A robot's welded steel stand rests on four legs, and each leg needs a foot that spreads its load and ties it to a concrete floor.

- Leg: square tube, 150 mm outside, 6 mm wall, standing upright on the middle of the foot and welded all round.
- Floor: four M20 anchors per foot, with room for washer and nut beside the weld.
- Worst load per foot, in an emergency stop with the arm out over one corner: 25 kN down or 13 kN up, with 3.5 kN sideways.
- Room: 350 × 350 mm of floor.
- Indoors, wet cleaning; painted with the stand.
- 4,000 a year.

The foot is a flat plate, so I cut it from S235, which welds to the leg without preheating. Plasma is enough for the outline; the anchor holes are drilled afterwards.

The anchors sit on a 220 mm square. That puts their centres 35 mm outside the planes of the leg's faces, which leaves room for a 37 mm washer and the weld. With 30 mm from hole centre to edge the plate becomes 280 mm square. The holes are 22 mm for M20.

Uplift sets the bending: two anchors pull 6.5 kN at 35 mm from the leg, or 228 Nm. Across 280 mm of 20 mm plate that is 12 MPa. The thickness is generous for strength, and it keeps the plate flat under the weld. Pressed down, it loads the floor with 25,000 / 280² = 0.3 MPa. The corners are rounded to 20 mm, for shins and paint.

The model, in CadQuery:

```python
"""Foot."""

import cadquery as cq

FOOT, FOOT_T, ANCHOR_PITCH = 280, 20, 220

foot = (
    cq.Workplane("XY")
    .box(FOOT, FOOT, FOOT_T, centered=(True, True, False))
    .edges("|Z")
    .fillet(20)
)

# floor anchors
foot = (
    foot.faces(">Z")
    .workplane(origin=(0, 0, FOOT_T))
    .rarray(ANCHOR_PITCH, ANCHOR_PITCH, 2, 2)
    .hole(22)
)

result = foot
```
